In a mobile robot, two batteries stand side by side on a plywood plate. One of these parts at each end of the pair keeps them from sliding lengthwise. Distances run outward from the batteries' end faces and up from the plate.

- Batteries: together 130.5 mm wide, 94 mm high and 5.1 kg. Leave them about 1 mm of play.
- Load: a 5 g sideways knock, 250 N, which may bear on the part's upper edge.
- Plate: 9 mm thick, with two 4.5 mm holes countersunk from below, 12.5 mm out and 54 mm to either side of the middle.
- Walls 134.9 mm apart close the space at both ends of the part.
- The batteries are lifted out over it, so it stays below 25 mm.
- Outward, the plate is free for 63 mm, up to a wheel.
- 10 a year.

A knock pushes the part outward and tries to tip it over its outer edge, so width counts for more than height. I saw a plain beech block, 133 × 35 × 14 mm. It drops between the walls with 1 mm at each end, and 14 mm is little to lift a battery over.

Its inner face stands 1 mm from the batteries, which puts the screws 11.5 mm behind that face and 23.5 mm from the outer edge. With 250 N on the upper edge, the two screws together hold 250 × 14 / 23.5 = 149 N, and each takes 125 N in shear. That is light work for 4 mm wood screws.

The screws are 20 mm long, so 11 mm goes into the beech. The 2.8 mm pilots are drilled 11 mm deep and leave about 2 mm of wood above their points.

The model, in CadQuery:

```python
"""Battery rail: x along it, y outward, z up from the plate. Its origin is the middle of its underside, 18.5 mm out from the batteries' end faces.

RAIL_Y and RAIL_SCREW_Y are places in the robot, from the floor under the middle of its axle.
"""

import cadquery as cq

WOOD_PILOT = 2.8
RAIL = (133, 35, 14)
RAIL_Y = 94
RAIL_SCREW_X, RAIL_SCREW_Y, RAIL_PILOT_L = 54, 88, 11
SIDES = (1, -1)


def blind_hole(d, deep):
    """A drilled hole with its 118 degree point."""
    return (
        cq.Workplane("XZ")
        .polyline([(0, 0), (d / 2, 0), (d / 2, deep), (0, deep + 0.3 * d)])
        .close()
        .revolve(360, (0, 0), (0, 1))
    )


rail = cq.Workplane("XY").box(*RAIL, centered=(True, True, False))
for side in SIDES:
    pilot = blind_hole(WOOD_PILOT, RAIL_PILOT_L)
    rail = rail.cut(pilot.translate((side * RAIL_SCREW_X, RAIL_SCREW_Y - RAIL_Y, 0)))

result = rail
```
